One open housing, 200,000 a year, carries the motor and gears that turn a robot vacuum's roller. Take the motor's axis as origin, its face as height 0, and x along the gear line. The motor has a 10 mm boss, 2 high, and M2.5 threads at y = ±8. Two gears run on fixed 2 mm pins: at x = 15, 24.7 mm across from height 2.5 to 5; and at x = 32.1, 27.8 across from 5.6 to 8.9. At x = 52.8 the output gear, 16 mm across, has a 10.05 mm acetal journal that reaches down to −2.5 and takes up to 18 N of tooth force. A cover closes the housing at 9.6, and steadies the far ends of the pins and a 4 mm stub on the output gear. The housing mounts on a 2 mm wall below height 0, with a 13.5 mm hole round the output and screw bosses for 2.6 mm screws at (37.3, −20.5) and (71.9, −17.2). Hair and dust surround it.

The housing also has to be the output's bearing, so I mould it in nylon 6, which runs well against acetal and stands the motor's heat. A collar 13.2 mm across reaches 2.2 mm down through the mounting wall. With the plate it gives the journal a 10.2 mm bore 4 mm long. At 18 N the pressure is 18/(10 × 4) = 0.45 MPa.

The outline is a belt round the gears, so the wall follows them closely and keeps dust out. The plate is 1.8 mm thick; the wall is 1.7 at its foot and, with the draft, 1.5 at its rim.

The pins sit in 1.98 mm bores, gripped over 1.6 and 2.8 mm. Each boss ends 0.2 mm under its gear. Above the grip the longer bore flares, so the pin starts easily.

Three bosses take the cover's screws. One flat flange, as thick as the plate, reaches both mounting bosses. Everything draws in one direction, with the parting at the motor's face.

The part in CadQuery (millimetres):

```python
"""Brush case."""

import math
import cadquery as cq

THIN = 1.6
DRAFT = 0.6
PILOT = {1.7: 1.3, 2.2: 1.75, 2.6: 2.05, 2.9: 2.3}  # pilot holes of the thread-forming screws
CLEAR = {2.2: 2.4, 2.5: 2.8, 2.6: 2.9, 2.9: 3.2, 3: 3.2}
BOSS = {1.7: 4.4, 2.2: 5, 2.6: 5.8, 2.9: 6.4}
WHEEL_STAGES = ((0.5, 12, 48), (0.6, 12, 45), (0.8, 12, 48))  # module, pinion, wheel
BRUSH_STAGES = (*WHEEL_STAGES[:2], (0.6, 45, 24))
PIN_D = 2
PLATE_T = 1.8
PIN_Z = 0.7
PLANES = ((2.5, 5), (5.6, 8.9), (9.5, 13.7))  # the gears' faces, from the motor's face
SHALLOW = 9.6
MOTOR_385 = (27.7, 37.8, 2.3, 8, 16, 2.5, 10, 2)


def shafts(stages):
    """Places of a gear train's shafts along its line, from the motor."""
    places = [0]
    for module, pinion, wheel in stages:
        places.append(round(places[-1] + module * (pinion + wheel) / 2, 2))
    return places


def polar(r, angle, centre=(0, 0)):
    return centre[0] + r * math.cos(math.radians(angle)), centre[1] + r * math.sin(math.radians(angle))


SIDES = (-1, 1)
BRUSH_US = shafts(BRUSH_STAGES)
BRUSH_CASE = [(0, 0, 14), (BRUSH_US[2], 0, 16.4), (BRUSH_US[3], 0, 10.2), (BRUSH_US[2], 0, 16.4)]
BRUSH_SLOPE = 32
BRUSH_EARS = (85, 170)
BRUSH_EAR_R = 25.7
BRUSH_SCREWS = [(6.8, -14.4), (6.8, 14.4), (49.8, -12)]


def hull(circles, grow=0, z=0):
    """A belt round circles (x, y, radius), taken anticlockwise."""
    ring = [(x, y, r + grow) for x, y, r in circles]
    pairs = list(zip(ring, ring[1:] + ring[:1]))
    ways = [math.degrees(math.atan2(b[1] - a[1], b[0] - a[0]) - math.acos((a[2] - b[2]) / math.dist(a[:2], b[:2]))) for a, b in pairs]
    belt = cq.Workplane("XY", origin=(0, 0, z)).moveTo(*polar(ring[0][2], ways[-1], ring[0]))
    for k, (a, b) in enumerate(pairs):
        sweep = (ways[k] - ways[k - 1]) % 360
        belt = belt.threePointArc(polar(a[2], ways[k - 1] + sweep / 2, a), polar(a[2], ways[k], a))
        belt = belt.lineTo(*polar(b[2], ways[k], b))
    return belt.close()


def cylinders(points, d, z0, z1):
    return cq.Workplane("XY", origin=(0, 0, z0)).pushPoints(points).circle(d / 2).extrude(z1 - z0)


def cones(points, d, z0, z1, draft=DRAFT):
    """Round pegs, true at z0, drawn out to z1; their sides lean in by the draft."""
    height = abs(z1 - z0)
    cone = cq.Solid.makeCone(
        d / 2,
        d / 2 - height * math.tan(math.radians(draft)),
        height,
        cq.Vector(0, 0, z0),
        cq.Vector(0, 0, math.copysign(1, z1 - z0)),
    )
    return cq.Workplane("XY").pushPoints(points).eachpoint(lambda loc: cone.moved(loc))


BRUSH_MOUNTS = [polar(BRUSH_EAR_R, 180 + a - BRUSH_SLOPE, (BRUSH_US[-1], 0)) for a in BRUSH_EARS]


def motor_holes(motor):
    return [(0, side * motor[4] / 2) for side in SIDES]


def gear_case(circles, motor, depth, pins, screws):
    """Plate, wall, seats for the motor and the gears' pins, bosses for the cover's screws."""
    case = hull(circles).extrude(depth, taper=DRAFT)
    case = case.cut(hull(circles, -THIN - 0.1, PLATE_T).extrude(depth - PLATE_T, taper=-DRAFT))
    case = case.union(cones(screws, BOSS[2.2], depth, 0, -DRAFT))
    case = case.cut(cones(screws, PILOT[2.2] + 0.08, depth, depth - 7))
    for u, (face, _) in zip(pins, PLANES):
        case = case.union(cones([(u, 0)], 5, PLATE_T, face - 0.2))
    seats = [(u, 0) for u in pins]
    return (
        case.cut(cylinders(seats, PIN_D - 0.02, PIN_Z, PIN_Z + 2.8))
        .cut(cones(seats, PIN_D - 0.02, PIN_Z + 2.8, PLANES[2][0], -4))
        .cut(cylinders([(0, 0)], motor[6] + 0.1, 0, PLATE_T))
        .cut(cylinders(motor_holes(motor), CLEAR[motor[5]], 0, PLATE_T))
    )


axis = (BRUSH_US[3], 0)
ears = (
    hull([(*axis, 8), (*BRUSH_MOUNTS[0], 3.4), (*BRUSH_MOUNTS[1], 3.4)])
    .extrude(PLATE_T)
    .cut(hull(BRUSH_CASE, -1).extrude(PLATE_T))
)
case = (
    gear_case(BRUSH_CASE, MOTOR_385, SHALLOW, BRUSH_US[1:3], BRUSH_SCREWS)
    .union(ears)
    .cut(cylinders(BRUSH_MOUNTS, CLEAR[2.6], 0, PLATE_T))
    .union(cylinders([axis], 13.2, -2.2, 0))
    .cut(cylinders([axis], 10.2, -3, PLATE_T))
)

result = case
```
